- Job: the fixed track of a miniature linear guide, screwed to a machine bed. A carriage rolls along it on balls.
- Datum: centre plane and foot.
- Bed and screws: 9 mm wide, 6.5 mm high, 150 mm long. Eight 3.5 mm holes at 20 mm pitch, the first 5 mm from the end, counterbored 6 mm across and 3.5 mm deep.
- Balls: 2 mm, one row a side, centres 4.9 mm from the centre plane and 4.2 mm up. Each touches the rail at two points, 45 degrees above and below horizontal, with up to 195 N at a contact.
- Carriage's 0.3 mm wires, centred 3.65 mm out and 4.2 mm up, and its 0.5 mm high ball scoops, reaching in to 3.85 mm, must not touch the rail.
- The carriage is fed on from an end.
- Duty: 5,000 km, oiled, some dust.
- Quantity: 100,000 a year.

Contacts of 195 N on 2 mm balls need fully hard steel, so the rail is 100Cr6. It starts as a drawn bar of the same section all along. Holes and counterbores are machined soft; then it is hardened and ground.

Each raceway is a Gothic arch of 1.08 mm arcs with offset centres, which puts the contacts at 45 degrees. At its bottom a slot 0.8 mm wide makes room for the wire and the scoops. Its floor is 3.4 mm from the centre plane, 0.1 mm clear of the wire. Going deeper would eat into the 0.4 mm of wall left beside the counterbores, already the thinnest place.

Conical mouths, 2.5 mm across at each end, lead the balls in when the carriage is fed on. The long edges have 0.3 mm chamfers and the ends 0.2 mm.

The model, in OpenSCAD:

```openscad
// Rail.

$fn = 96;

RAIL_W = 9;
RAIL_H = 6.5;
RAIL_L = 150;
RAIL_CHAMFER = 0.3;
END_CHAMFER = 0.2;
HOLES = 8;
PITCH = 20;
HOLE_D = 3.5;
CBORE_D = 6;
CBORE_DEPTH = 3.5;
CBORE_CSK = 6.4;
SLOT_W = 0.8;  // width and floor of the wire slots
SLOT_X = 3.4;
BALL_D = 2;
RACE_X = 4.9;  // centre of a loaded row
RACE_Z = 4.2;
ARCH_R = 0.54 * BALL_D;  // Gothic arch, and the play at each contact
CONTACT = 45;
RACE_PLAY = 0.001;
MOUTH_D = 2.5;
eps = 0.01;

// A place and its mirror image across the rail.
module pair(x, y) {
    for (side = [-1, 1])
        translate([side * x, y]) children();
}

// The room of both loaded rows: four arcs with offset centres, which meet each ball at the contact angle.
module raceways() {
    pair(RACE_X, RACE_Z)
        intersection_for (i = [0:3])
            rotate(CONTACT + 90 * i)
                translate([ARCH_R - BALL_D / 2, 0])
                    circle(ARCH_R + RACE_PLAY);
}

module wire_slots() {
    pair((RAIL_W / 2 + SLOT_X) / 2, RACE_Z)
        square([RAIL_W / 2 - SLOT_X, SLOT_W], center = true);
}

module rail_section() {
    difference() {
        translate([0, RAIL_H / 2])
            hull() {
                square([RAIL_W - 2 * RAIL_CHAMFER, RAIL_H], center = true);
                square([RAIL_W, RAIL_H - 2 * RAIL_CHAMFER], center = true);
            }
        raceways();
        wire_slots();
    }
}

// Block with chamfered ends, slightly larger than the section along its sides.
module end_chamfers() {
    translate([0, 0, RAIL_H / 2])
        hull() {
            cube([RAIL_W - 2 * END_CHAMFER, RAIL_L, RAIL_H - 2 * END_CHAMFER], center = true);
            cube([RAIL_W + 2 * eps, RAIL_L - 2 * END_CHAMFER - 2 * eps, RAIL_H + 2 * eps], center = true);
        }
}

// Ball entries at both ends of the raceways.
module mouths() {
    for (half = [0, 180])
        rotate([0, 0, half])
            rotate([90, 0, 0])
                translate([0, 0, RAIL_L / 2 - MOUTH_D / 2])
                    pair(RACE_X, RACE_Z)
                        cylinder(h = MOUTH_D / 2 + eps, r1 = 0, r2 = MOUTH_D / 2 + eps);
}

// Counterbored through hole with a chamfered rim.
module screw_hole() {
    rotate_extrude()
        polygon([
            [0, -eps],
            [HOLE_D / 2, -eps],
            [HOLE_D / 2, RAIL_H - CBORE_DEPTH],
            [CBORE_D / 2, RAIL_H - CBORE_DEPTH],
            [CBORE_D / 2, RAIL_H - (CBORE_CSK - CBORE_D) / 2],
            [CBORE_CSK / 2 + eps, RAIL_H + eps],
            [0, RAIL_H + eps]
        ]);
}

difference() {
    intersection() {
        end_chamfers();
        rotate([90, 0, 0])
            linear_extrude(RAIL_L + 2 * eps, center = true)
                rail_section();
    }
    mouths();
    for (i = [0:HOLES - 1])
        translate([0, (i - (HOLES - 1) / 2) * PITCH, 0])
            screw_hole();
}
```
